The overload clutch in a robot's neck is set by turning a nut against a spring. Once set, the nut must stay where it is, whatever angle that happens to be. The datum is the end face of the M8 stud that carries the nut.

- The nut is 13 mm across flats and 4 mm thick. Its top lies 0.3 mm below the datum, and the spring starts right under it.
- The stud's end has two M1.6 threads, 1.7 mm each side of centre and 4.2 mm deep.
- A strap crosses 4.4 mm above the datum.
- The nut's pitch is 1.25 mm. Losing 0.1 mm of spring travel costs about 12% of the clutch's torque.
- Four a year; set with hand tools.

A hexagon looks the same every 60°, so a locker that can itself be fixed anywhere within 60° fits every setting. Its two screw slots are arcs of 60° on a 1.7 mm radius.

It is a small bridge, 18 x 8 mm, milled from 6061. Two legs, 13.2 mm apart and 3.5 mm deep, reach down 3.2 mm of the nut's flats and stay clear of the spring. The 0.1 mm of play on each side lets the nut turn about 1.5°. That is 0.005 mm of spring travel, or about 0.6% of the torque.

Height is short, so the screw heads sink into a 7 mm channel and bear on a 1 mm web. Their tops stand 2.6 mm above the stud, 1.8 mm under the strap.

The part in build123d (millimetres):

```python
"""Nut locker. Its slots span one flat of the nut, so the nut is locked wherever the slip torque puts it."""

from build123d import *

CLEAR = {1.6: 1.8, 2: 2.2, 2.5: 2.7, 3: 3.2, 4: 4.5}
NUT_AF = 13
LOCKER_L, LOCKER_W, LOCKER_T, LOCKER_LEG, LOCKER_SEAT, LOCKER_SCREW = 18, 8, 2.3, 3.5, 1, 1.7
LOCKER_CHANNEL, LOCKER_SWING = 7, 60


def block(xs, ys, zs, mode=Mode.ADD):
    with Locations((sum(xs) / 2, sum(ys) / 2, sum(zs) / 2)):
        Box(abs(xs[1] - xs[0]), abs(ys[1] - ys[0]), abs(zs[1] - zs[0]), mode=mode)


with BuildPart() as part:
    block((-LOCKER_W / 2, LOCKER_W / 2), (-LOCKER_L / 2, LOCKER_L / 2), (-LOCKER_LEG, LOCKER_T))
    block((-LOCKER_W / 2, LOCKER_W / 2), (-NUT_AF / 2 - 0.1, NUT_AF / 2 + 0.1), (-LOCKER_LEG, 0), Mode.SUBTRACT)
    block((-LOCKER_W / 2, LOCKER_W / 2), (-LOCKER_CHANNEL / 2, LOCKER_CHANNEL / 2), (LOCKER_SEAT, LOCKER_T), Mode.SUBTRACT)
    with BuildSketch():
        for middle in (90, 270):
            with BuildLine(mode=Mode.PRIVATE):
                arc = CenterArc((0, 0), LOCKER_SCREW, middle - LOCKER_SWING / 2, LOCKER_SWING)
            SlotArc(arc, CLEAR[1.6])
    extrude(amount=LOCKER_SEAT, mode=Mode.SUBTRACT)

result = part.part
```
